Both flat sides of a robot's upper arm need closing, one over a belt drive and the other over cables, which makes 600 covers a year. From the elbow axis, with u towards the shoulder and v across, each side has M3 threads at u −45.5 and 187 on the centre line, at u 1, v ±45.5 and at u 147, v ±46.5. The belt runs between pulleys at u 0 and 146.5, within 20 mm of the centre line and 12 mm high; the cables and their 68 mm wide clamp at u 82 stay under 10 mm. The arm's face is 50 mm in radius at the elbow and 45 mm in half width at u 68, and the shoulder's fork sweeps a 52 mm radius about u 250 and, with the arm leant fully back, its hollow edge of 60 mm radius lies round a centre at u 135, 2.5 mm off the centre line; people will see and touch these covers.

The thread pattern is the same on both sides and symmetrical about the centre line, so one symmetrical cover fits either, and a single mould makes all 600. At that number ABS moulding pays, and the colour is in the plastic.

The outline keeps about half a millimetre inside the arm's edge round the elbow, narrows to 44 mm in half width at the waist and ends at u 191, on the centre line 7 mm short of the shoulder's sweep. With the arm leant fully back, the rounded end lies in the fork's hollow edge with only 3 mm to spare, so its corners must not grow. Only the middle has to be high. At 19 mm with a 2.2 mm wall it clears the belt drive by nearly 5 mm, and from 3 mm above the rim the sides slope in at about 45°. That leaves no sharp edge to knock against, and it releases easily from the mould.

The six screw heads sit in notches open to the rim, on 3 mm floors, with 1.5 mm walls round them inside.

CAD program (CadQuery, mm):

```python
"""Upper arm cover."""

import math
import cadquery as cq

SHOULDER_SCREW_CLEAR = 3.4


def arcs(outline):
    """Start, middle and end of each arc."""
    heads = [math.atan2(b[1] - a[1], b[0] - a[0]) - math.asin((b[2] - a[2]) / math.dist(a[:2], b[:2])) for a, b in zip(outline, outline[1:] + outline[:1])]
    found = []
    for (u, v, r), come, go in zip(outline, heads[-1:] + heads, heads):
        turn = (go - come) % math.tau if r > 0 else -((come - go) % math.tau)
        found.append([(u + r * math.sin(t), v - r * math.cos(t)) for t in (come, come + turn / 2, come + turn)])
    return found


def sketch(z, outline):
    (start, middle, end), *others = arcs(outline)
    wire = cq.Workplane("XY", origin=(0, 0, z)).moveTo(*start).threePointArc(middle, end)
    for start, middle, end in others:
        wire = wire.lineTo(*start).threePointArc(middle, end)
    return wire.close().val()


def inset(outline, by):
    return [(u, v, r - by) for u, v, r in outline]


def mirrored_v(half):
    """The upper half, from right to left, and its mirror image."""
    return half + [(u, -v, r) for u, v, r in reversed(half) if v]


def polar(r, angle, centre=(0, 0)):
    return centre[0] + r * math.cos(math.radians(angle)), centre[1] + r * math.sin(math.radians(angle))


def lofted(sections):
    return cq.Solid.makeLoft([sketch(z, outline) for z, outline in sections], True)


COVER_FLOOR, COVER_WALL, COVER_ROUND, NOTCH = 3, 2.2, 3.5, 3.3
UPPER_COVER = mirrored_v([(161, 6, 30), (141, 1, 50), (68, 194, -150), (0, 0, 49.5)])
UPPER_COVER_LEVELS = [(0, 0), (3, 0.3), (19, 18)]  # height, inset
UPPER_COVER_SCREWS = [(-45.5, 0, 180), (1, 45.5, 90), (1, -45.5, -90), (147, 46.5, 85), (147, -46.5, -85), (187, 0, 0)]  # u, v, way of the notch


def cover_body(outline, levels, wall):
    """The cover filled solid, or with a wall the room inside it."""
    ways = [cq.Vector(b[0] - a[0], b[1] - a[1]).normalized() for a, b in zip(levels, levels[1:])] + [cq.Vector(0, 1)]
    inward = [cq.Vector(-w.y, w.x) for w in ways[:1] + ways]
    steps = [cq.Vector(*p) + (a + b) * (wall / (1 + a.dot(b))) for p, a, b in zip(levels, inward, inward[1:])]
    body = cq.Workplane(obj=lofted([(p.x if k else 0, inset(outline, p.y)) for k, p in enumerate(steps)]))
    creases = body.edges().filter(lambda e: abs(e.startPoint().z - e.endPoint().z) < 0.01 and e.Center().z > 0.5)
    return creases.fillet(COVER_ROUND - wall)


def notches(screws, wall):
    """The recess for each screw head, open toward the rim; with a wall, the boss round it."""
    shapes = [[(u, v, NOTCH + wall), (*polar(14, angle, (u, v)), NOTCH + wall + 1)] for u, v, angle in screws]
    return cq.Workplane().newObject([lofted([(-1 if wall else COVER_FLOOR, s), (26, inset(s, -0.6))]) for s in shapes])


def cover(outline, levels, screws):
    room = cover_body(outline, levels, COVER_WALL).cut(notches(screws, 1.5))
    holes = (
        cq.Workplane("XY")
        .pushPoints([(u, v) for u, v, _ in screws])
        .circle(SHOULDER_SCREW_CLEAR / 2)
        .extrude(COVER_FLOOR)
    )
    return cover_body(outline, levels, 0).cut(room).cut(notches(screws, 0)).cut(holes)


result = cover(UPPER_COVER, UPPER_COVER_LEVELS, UPPER_COVER_SCREWS)
```
